The core of a gearmotor's output shaft. Two plastic halves fit over its ends, and one of them may have to pass the whole wheel torque to the other. Positions are from the pin's middle.

- Plastic halves grip it from 5.1 to 12.5 mm on either side, and must not turn on it. Outside, they narrow to 3.7 mm over two flats.
- Between them a gear with a 2.88 mm bore runs free.
- The halves' distance apart, and so that gear's end play, is set by this piece.
- Housing bearings at ±9. The wheel's load acts at 28.4: up to 7 N running, 16 N with the car on one wheel, and more in a knock.
- Torque 0.21 N m with the wheel blocked.
- 80,000 a year.

I cut it from wire and cold-form a square on each end, which suits 80,000 a year and wastes no metal. The middle is 2.8 round, giving the gear 0.08 of play.

The squares are 2.1 over the flats. That leaves 0.8 mm of plastic under the halves' outer flats. A blocked wheel twists the square to 210/(0.208 x 2.1³) = 109 MPa.

Bending is worse. With the car on one wheel, 16 N acts 19.4 mm outside the bearing, and the square runs right under that bearing: 16 x 19.4/(2.1³/6) = 200 MPa, or about 270 when the square stands on a corner. A knock can be several times that, so I use 23MnB4, hardened and tempered to 39 HRC.

The pin is 25 long and bottoms in both halves, so its length sets the gear's end play. The ends are chamfered by 0.5 to start in the sockets. Both ends are alike, so it goes in either way round.

CAD program (CadQuery, mm):

```python
"""Output pin."""

import cadquery as cq

OUTPUT_PIN_D, OUTPUT_PIN_L, OUTPUT_PIN_POINT = 2.8, 25, 0.5  # it bottoms in both halves of the shaft, and so sets the first gear's end play
OUTPUT_PIN_AF = 2.1  # its squares carry a blocked wheel's torque to either end of the shaft
OUTPUT_Z = 5.1


def pin_square(z):
    """The waste around the squared end of the output pin, from height z outwards."""
    return (
        cq.Workplane("XY", origin=(0, 0, z))
        .rect(2 * OUTPUT_PIN_D, 2 * OUTPUT_PIN_D)
        .rect(OUTPUT_PIN_AF, OUTPUT_PIN_AF)
        .extrude(OUTPUT_PIN_L / 2)
    )


waste = pin_square(OUTPUT_Z)

pin = (
    cq.Workplane("XY")
    .cylinder(OUTPUT_PIN_L, OUTPUT_PIN_D / 2)
    .edges("%CIRCLE")
    .chamfer(OUTPUT_PIN_POINT)
    .cut(waste)
    .cut(waste.mirror("XY"))
)

result = pin
```
